The box-shaped body of a watering robot, 1,040 mm long, has one of these along each of its four long edges. Measured from the rail's middle, cross members 40 mm square with M8 threads in their ends butt against its inner face at ±500 mm; a 1.9 mm panel lies flat on the outer face, is held by M8 screws at ±140 and ±420, and wraps round the body's ends at ±520 with an inside radius of 1.9; floor, roof, tank straps and later accessories are held by M8 screws on the upper and lower faces, at places that differ from rail to rail. A lower rail carries up to 530 N spread along it, outdoors, and 100 rails are needed a year.

The screw places differ from rail to rail, yet one part should serve all four edges. A 40 × 40 slot profile in 6063 takes an M8 slot nut anywhere on any face, so only the corner joints need holes. It is sawn from stock and needs no tooling.

The length is 1,036, so each end stops 2 mm short of the body's end and clears the panel's bend. At ±500 a 9 mm hole goes right through for the screw into the cross member. On the outer side it opens to 14 through the slot's lips. The head then bears on the slot's floor, 11.5 deep, and an M8 head 8 high stays below the face, so the panel lies flat.

Spread over 1 m, 530 N gives 530 × 1,000 / 8 = 66 N m. At a section modulus of about 5.5 cm³ that is 12 MPa.

The model, in CadQuery:

```python
"""Side rail."""

import cadquery as cq

SIDES = (-1, 1)  # left, right
CLEAR = {3: 3.4, 4: 4.5, 5: 5.5, 6: 6.6, 8: 9, 10: 11, 12: 13.5, 16: 16.3, 20: 20.5}  # clearance holes by thread
BAR, SLOT, LIP, SLOT_DEPTH, SLOT_ROOM, SLOT_FLOOR = 40, 8.2, 4.3, 11.5, 20, 13.6
CORE_BORE, CORNER_VOID, CORNER_WALL = 6.8, 5.5, 2.2
HEAD_HOLE = 14  # lets an M8 head through the lips
HALF = BAR / 2
BODY_L = 1040
SIDE_RAIL_L = BODY_L - 4

SIDE_RAIL_HOLES = [s * (BODY_L / 2 - HALF) for s in SIDES]
length = SIDE_RAIL_L
cross_holes = [(0, z) for z in SIDE_RAIL_HOLES]

bar = cq.Workplane("XY").box(BAR, BAR, length).edges("|Z").fillet(4)

# T-slots on the four sides
half = [(SLOT / 2, HALF + 1), (SLOT / 2, HALF - LIP), (SLOT_ROOM / 2, HALF - LIP),
        (SLOT_ROOM / 2, HALF - SLOT_DEPTH + (SLOT_ROOM - SLOT_FLOOR) / 2), (SLOT_FLOOR / 2, HALF - SLOT_DEPTH)]
slot = (
    cq.Workplane("XY")
    .polyline(half[::-1] + [(-u, v) for u, v in half])
    .close()
    .extrude(length / 2, both=True)
)
for angle in (0, 90, 180, 270):
    bar = bar.cut(slot.rotate((0, 0, 0), (0, 0, 1), angle))

# core bore and corner voids
core = cq.Workplane("XY").circle(CORE_BORE / 2).extrude(length / 2, both=True)
pitch = BAR - 2 * CORNER_WALL - CORNER_VOID
voids = (
    cq.Workplane("XY")
    .rarray(pitch, pitch, 2, 2)
    .box(CORNER_VOID, CORNER_VOID, length)
    .edges("|Z")
    .fillet(1.8)
)
bar = bar.cut(core).cut(voids)

# cross holes, opened on one side for the screw heads
screws = (
    cq.Workplane("YZ")
    .workplane(offset=-HALF)
    .pushPoints(cross_holes)
    .circle(CLEAR[8] / 2)
    .extrude(BAR)
)
heads = (
    cq.Workplane("YZ")
    .workplane(offset=HALF - LIP - 1)
    .pushPoints(cross_holes)
    .circle(HEAD_HOLE / 2)
    .extrude(LIP + 1)
)

result = bar.cut(screws).cut(heads)
```
